This part carries one slice of toast up and down; 60,000 a year, four in each toaster.

Datum: y = 0 at the rear face of the moving steel slider that carries it, x = 0 at the slot's centre, z = 0 where the bread stands. The slider offers a flat face from x = 0 to 12 and z = −28 to 0; at two of the four racks it ends at x = 11 below z = −8.5.

Behind it come the chamber's front wall (y = 8.5 to 9.5) and rear wall (147.5 to 148.5). Both have upright slots 2.4 mm wide, which leave room from z = −14 to 2 at every height. The front wall also has a cross slot, 24 mm wide and 3.4 mm high, centred at z = −0.8, through which the part is pushed in once.

Wire guards stand 14.2 mm either side of the centre. The slice weighs up to 75 g, is 15 to 25 mm thick and may stand off centre. Crumbs must fall past. Ribbon glows alongside.

Passing through a 2.4 mm slot and still supporting a 25 mm slice suggests a thin upright blade with fingers. It is stamped from 0.8 mm stainless 430 in a progressive die.

The blade is 10.4 mm deep. A 75 g slice at mid-chamber gives 0.74 N x 78.5 mm = 58 N·mm over 14.4 mm³, about 4 MPa, so it can hang from the slider alone. Its rear end runs 4.6 mm past the rear wall, whose slot keeps it from swinging sideways. Rounded corners help it find that slot.

Seven fingers, 8 mm wide and 19 mm apart, are bent alternately left and right from the top edge. They span 21 mm: enough for bread that stands off centre, narrow enough for the 24 mm cross slot and the guards. Crumbs fall between them. At the front a 12 mm flange lies against the slider for a seam weld. On two of the four racks its lower corner overhangs the slider's edge by 0.6 mm, which does no harm with the weld near the bend.

The part in CadQuery (millimetres):

```python
"""Bread rack, in the toaster's coordinates: the brief's datum lies at x = 0, y = -93.5, z = 112."""

import math
import cadquery as cq

X, Y, Z = cq.Vector(1, 0, 0), cq.Vector(0, 1, 0), cq.Vector(0, 0, 1)
SIDES = (-1, 1)
SLOT_L = 140
SLOT_Y = -15
CAGE_L = SLOT_L - 2
CAGE_FRONT, CAGE_REAR = SLOT_Y - CAGE_L / 2, SLOT_Y + CAGE_L / 2
WEB_Y = CAGE_FRONT - 9.5
RACK_Z, RACK_H, RACK_T, FINGER_L, FINGERS, FINGER_PITCH = 112, 12, 0.8, 10.5, 7, 19


def flange(corner, way, turn, width, reach, t, tip=1):
    """A flange bent square on an inside radius of t: the sheet runs along way to the outside corner, then reach along turn."""
    c = math.sqrt(0.5)
    bent = (
        cq.Workplane("XY")
        .moveTo(-2 * t, 0)
        .threePointArc((-2 * t + 2 * t * c, 2 * t - 2 * t * c), (0, 2 * t))
        .lineTo(0, reach)
        .lineTo(-t, reach)
        .lineTo(-t, 2 * t)
        .threePointArc((-2 * t + t * c, 2 * t - t * c), (-2 * t, t))
        .close()
        .extrude(width / 2, both=True)
        .edges("|X").edges(">Y").fillet(tip)
    )
    plane = cq.Plane(origin=corner, xDir=way, normal=way.cross(turn))
    return cq.Workplane(obj=bent.val().moved(cq.Location(plane)))


t = RACK_T
rack = (
    cq.Workplane("YZ")
    .center(WEB_Y + 2 * t, RACK_Z - RACK_H)
    .rect(CAGE_REAR + 4 - WEB_Y, RACK_H - 2 * t, centered=False)
    .extrude(t / 2, both=True)
    .edges("|X").edges(">Y").fillet(3)
)
rack = rack.union(flange((-t / 2, WEB_Y, RACK_Z - t - RACK_H / 2), Y * -1, X, RACK_H - 2 * t, 12, t))
for k in range(FINGERS):
    s = SIDES[k % 2]
    y = SLOT_Y + (k - (FINGERS - 1) / 2) * FINGER_PITCH
    rack = rack.union(flange((-s * t / 2, y, RACK_Z), Z, X * s, 8, FINGER_L + t / 2, t, 2))

result = rack
```
